The job is a fixed axle for an idler gear in a closed, greased gear case. Measure from the bottom of its hole in the case, z = 0. That hole is 11.97 mm in diameter and 7 mm deep. A 1 mm shim lies on the case floor at z = 7, and the gear with its two ball bearings fills z = 8 to 22. The bearings have 12 mm bores; their inner rings stand still, have a rim about 15.8 mm across, and must slide on by hand. The cover's inner face is at z = 39 and has a 12.01 mm blind hole, 7 mm deep, in line with the first. The gear must not wander along the axle. At peak torque it pushes sideways with 1,200 N at z = 15, from either side. Expect 400 a year.

Held at both ends, the axle works as a beam. With supports at the middles of its two seats, 1,200 N bends it with 1,200 × 11.5 × 27.25 / 38.75 = 9,700 N mm. On a 12 mm round that is 57 MPa, so C45 is ample. The inner rings do not turn on it, so it needs no hardening.

It is turned from bar, and both ends are ground to 11.99 mm in one holding. That one size presses into the case, lets the bearings slide on and enters the cover with 0.02 mm of play.

A 15 mm collar from z = 22.3 to 38.7 keeps the gear in place. It can touch only the inner ring, and it leaves 0.3 mm to the bearing and 0.3 mm to the cover. The axle is 45.5 mm long, so it stops 0.5 mm short of the cover hole's floor.

The model, in FreeCAD:

```python
"""Idler pin."""

import FreeCAD as App
import Part
from FreeCAD import Vector

SEAT = 0.01  # grip on a bearing's ring (k5 on shafts, N7 in bores), or the play of a ground sliding seat (h6)
LEAD = 0.5
IDLER_BEARING = (12, 24, 6)
IDLER_SHIM = (12, 18, 1)
CASE_T = 47
FLOOR_Z = 15
PIN_SEAT_DEPTH = 7
IDLER_Z = FLOOR_Z + IDLER_SHIM[2]
IDLER_W = 14
PIN_D, PIN_COLLAR_D, PIN_END_PLAY = IDLER_BEARING[0] - SEAT, 15, 0.3  # h6: the inner rings stand still and slide on

PIN_Z = FLOOR_Z - PIN_SEAT_DEPTH  # pressed to the floor of its seat
PIN_COLLAR_Z, PIN_COLLAR_END = IDLER_Z + IDLER_W + PIN_END_PLAY - PIN_Z, CASE_T - PIN_END_PLAY - PIN_Z
PIN_L = CASE_T + PIN_SEAT_DEPTH - LEAD - PIN_Z

pin = Part.makeCylinder(PIN_D / 2, PIN_L)
pin = pin.makeChamfer(LEAD, [e for e in pin.Edges if isinstance(e.Curve, Part.Circle)])
collar = Part.makeCylinder(PIN_COLLAR_D / 2, PIN_COLLAR_END - PIN_COLLAR_Z, Vector(0, 0, PIN_COLLAR_Z))

result = pin.fuse(collar).removeSplitter()
Part.show(result)
```
